Frame of a robot's two-fingered hand. Datum: centre of the wrist face. Seen from the front with the fingertips down, x runs right, y down, and z towards the viewer from the plane where the servo's ears rest.

- Wrist: 38 x 32 mm block with four M3 threads on a 30 mm circle, at 45° to x. A 14 mm spigot stands out 12 mm, and wires come through it.
- Servo: output axis at x 12, y 56. Body 40 x 20 mm, reaching from 10 mm beyond the axis back towards the wrist; ear holes 48 x 10 mm. Most of it lies behind the palm.
- Pivots for the finger links: (-12, 56), (5, 80) and (-5, 80), M3 shoulder screws seated at z 12.8.
- Load: 0.3 kg at y 132; at worst a visitor's 60 N pull there.
- Five a year.

A plate, a flange square to it and raised pivots would be a wasteful block to mill. Printed in PA12 it is one light piece.

The palm is a 6 mm plate with a window for the servo, whose ears screw to the back into 8 mm deep bosses. Three posts, 8.5 mm across, rise to the pivot height; melted-in M3 inserts take the shoulder screws, since the threads are used under load.

The wrist flange is 44 x 32 x 6 mm with a 14.4 mm hole over the spigot. It has only three screw holes, because the servo stands over the fourth.

The payload hardly strains it, but the pull does. Beside the window about 26 mm of plate is left, a modulus of 157 mm³. Sixty newtons at 106 mm makes 40 MPa, and where the spigot's hole cuts the plate it is about the same. That is close to the strength of PA12. I accept that the palm may break first, and it needs a test.

The part in build123d (millimetres):

```python
"""Gripper palm. Here y runs up, towards the wrist, so the brief's y values are negative."""

import math
from build123d import *

CLEAR = {3: 3.4, 4: 4.5, 5: 5.5, 6: 6.6, 12: 13.5}
TAPPING_PILOT = 2.3
WRIST_DEPTH = 32
WRIST_PCD, WRIST_BORE = 30, 14  # gripper flange: four M3 round a spigot
SERVO = (40, 20, 37)
SERVO_OFFSET = 10
SERVO_EARS = (48, 10)
HORN_TOP = 13
SECTOR_AT = (12, -56)
IDLER_AT = (5, -80)
PALM_W = 46
PALM_T = 6
UP = (Align.CENTER, Align.CENTER, Align.MIN)
DOWN = (Align.CENTER, Align.CENTER, Align.MAX)
Y = Vector(0, 1, 0)
Z = Vector(0, 0, 1)
FLIP = Rot(180, 0, 0)


def at(x, y, z, up=Z, across=None):
    """A place whose z axis points along up, and whose x axis along across."""
    return Plane((x, y, z), x_dir=across, z_dir=up).location


def polar(radius, angle):
    return radius * math.cos(math.radians(angle)), radius * math.sin(math.radians(angle))


def circle_of(pcd, count=4, start=45):
    return [polar(pcd / 2, start + 360 * k / count) for k in range(count)]


def corners(width, height, x=0):
    return [(x + i * width / 2, j * height / 2) for i in (-1, 1) for j in (-1, 1)]


def discs(points, diameter, mode=Mode.ADD):
    with Locations(*points):
        Circle(diameter / 2, mode=mode)


def on_top(points, z):
    return [Pos(x, y, z) for x, y in points]


def drilled(mouths, diameter, depth):
    with Locations(*mouths):
        Cylinder(diameter / 2, depth, align=DOWN, mode=Mode.SUBTRACT)


def bosses(feet, diameter, height):
    with Locations(*feet):
        Cylinder(diameter / 2, height, align=UP)


def turned_about_z(points, angle):
    return [tuple(Vector(p).rotate(Axis.Z, angle))[:2] for p in points]


def servo_window(play=0.6):
    with Locations((SERVO_OFFSET, 0)):
        RectangleRounded(SERVO[0] + play, SERVO[1] + play, 1, mode=Mode.SUBTRACT)


SERVO_HOLES = corners(*SERVO_EARS, SERVO_OFFSET)
LINK_Z = HORN_TOP
PALM_PIVOTS = [(-SECTOR_AT[0], SECTOR_AT[1]), IDLER_AT, (-IDLER_AT[0], IDLER_AT[1])]
PALM_SCREWS = [p for p in circle_of(WRIST_PCD) if p[0] < 0 or p[1] > 0]  # the servo stands over the fourth

half = PALM_W / 2
with BuildPart() as palm:
    with BuildSketch() as outline:
        Polygon((-half + 2, 0), (-half, -66), (-11, IDLER_AT[1] - 5), (11, IDLER_AT[1] - 5), (half + 2, -73), (half + 2, -18), (half - 2, 0), align=None)
        fillet([v for v in outline.vertices() if v.Y < -1], 5)
        with Locations(Pos(*SECTOR_AT) * Rot(0, 0, 90)):
            servo_window()
    extrude(amount=PALM_T)
    with BuildSketch(Plane.XZ):
        RectangleRounded(PALM_W - 2, WRIST_DEPTH, 6)
        Circle(WRIST_BORE / 2 + 0.2, mode=Mode.SUBTRACT)
        discs(PALM_SCREWS, CLEAR[3], Mode.SUBTRACT)
    extrude(amount=PALM_T)
    drilled([at(0, 0, 0, Y)], WRIST_BORE + 0.4, 14)
    bosses(on_top(PALM_PIVOTS, PALM_T), 8.5, LINK_Z - 0.2 - PALM_T)
    drilled(on_top(PALM_PIVOTS, LINK_Z), 4, 7)
    servo_screws = [Pos(*SECTOR_AT) * Pos(*p) for p in turned_about_z(SERVO_HOLES, 90)]
    bosses(servo_screws, 6, PALM_T + 2)
    drilled([screw * FLIP for screw in servo_screws], TAPPING_PILOT, PALM_T + 2)

result = palm.part
```
